Half of the grip that holds a welding torch on a robot's bracket. Take the torch's axis and the middle of the gripped length as datum.

The torch offers an insulating sleeve, 32 mm across, free from 18.5 mm behind the middle to 19 mm ahead. It has a 5 mm hole, 3.5 mm deep, facing the bracket 10 mm behind the middle; use it to stop the torch turning.

The bracket's face is 26 mm from the axis. It is 36 mm wide and 13 mm thick, with four clearance holes for M5 × 20 screws, 24 mm apart across and 20 mm along, and two reamed 5 mm holes on its centre line, 20 mm apart.

The other half, a cap, also carries a camera whose place must repeat. It has four M5 threads, 48 mm across by 20 mm along, and a 5 mm dowel hole 24 mm to one side at the middle. Torch and camera weigh about 3.2 kg. Make 300 a year.

The torch must be gripped hard, yet the cap has to return to the same place each time. So the halves butt on the dowel's side and close on the torch across a gap on the other, where this half is cut back by 0.5 mm.

It is a milled aluminium block, 60 × 26 × 36 mm, with half of a 32 mm bore in its face. The 36 mm length fits within the free sleeve. Behind the bore stand 10 mm of metal.

The cap's screws pass through from the back, 48 mm apart, so their 8.5 mm heads clear the bracket's edges by 1.75 mm. Four M5 threads, 8 mm deep, take the bracket's screws and stop short of the bore.

Two dowel holes on the centre line break through into the bore. Both dowels locate the block on the bracket, and one stands on into the sleeve and clocks the torch. All holes are drilled and reamed from the back in one setting.

The part in CadQuery (millimetres):

```python
"""Torch clamp. The torch's axis runs along z at x = 0, y = -68, and the middle of the gripped length is at z = 113; ahead is +z, and the bracket lies toward +y."""

import math
import cadquery as cq

PRESS = 0.02  # holes that grip a dowel are reamed so much under size
SCREW, PITCH, CLEAR = 5, 0.8, 5.5
BRACKET_REACH = 42
TORCH_OFFSET = 68  # from the origin to the torch's axis, toward -y
CLAMP_START, CLAMP_LENGTH, CLAMP_WIDTH, CLAMP_BORE, CLAMP_SLIT = 95, 36, 60, 32, 1
CLAMP_SCREWS, BRACKET_SCREWS, CLAMP_ROWS = 48, 24, 20
TOOL_DOWEL = 5

# Clamp and cap butt on the dowel's side, which fixes the camera's place, and close on the torch across the slit.
bore = CLAMP_BORE / 2
slit = CLAMP_SLIT / 2
clamp = (
    cq.Workplane("XY", origin=(0, -TORCH_OFFSET, CLAMP_START))
    .moveTo(bore, 0)
    .threePointArc((0, bore), (-math.sqrt(bore**2 - slit**2), slit))
    .lineTo(-CLAMP_WIDTH / 2, slit)
    .lineTo(-CLAMP_WIDTH / 2, TORCH_OFFSET - BRACKET_REACH)
    .lineTo(CLAMP_WIDTH / 2, TORCH_OFFSET - BRACKET_REACH)
    .lineTo(CLAMP_WIDTH / 2, 0)
    .close()
    .extrude(CLAMP_LENGTH)
    .edges("|Z")
    .fillet(1)
)

# A tapped hole, from its mouth down
depth = 8
core = (SCREW - PITCH) / 2
end = -(depth + 2 * PITCH)
point = 140  # the drill's angle
tap = (
    cq.Workplane("XZ")
    .polyline([
        (0, 0),
        (SCREW / 2, 0),
        (SCREW / 2, -depth),
        (core, -depth),
        (core, end),
        (0, end - core * math.tan(math.radians(90 - point / 2))),
    ])
    .close()
    .revolve(360, (0, 0), (0, 1))
    .val()
)

# All holes start from the bracket's side
back = cq.Plane(
    origin=(0, -BRACKET_REACH, CLAMP_START + CLAMP_LENGTH / 2),
    xDir=(1, 0, 0),
    normal=(0, 1, 0),
)

result = (
    clamp.copyWorkplane(cq.Workplane(back))
    .rarray(BRACKET_SCREWS, CLAMP_ROWS, 2, 2)
    .cutEach(lambda loc: tap.moved(loc), True)
    .copyWorkplane(cq.Workplane(back))
    .rarray(CLAMP_SCREWS, CLAMP_ROWS, 2, 2)
    .hole(CLEAR)
    # Both locate the clamp on the bracket; the second stands on into the torch, and clocks it.
    .copyWorkplane(cq.Workplane(back))
    .pushPoints([(0, -CLAMP_ROWS / 2), (0, CLAMP_ROWS / 2)])
    .hole(TOOL_DOWEL - PRESS)
    # The cap's dowel
    .copyWorkplane(cq.Workplane(back))
    .pushPoints([(CLAMP_SCREWS / 2, 0)])
    .hole(TOOL_DOWEL - PRESS)
)
```
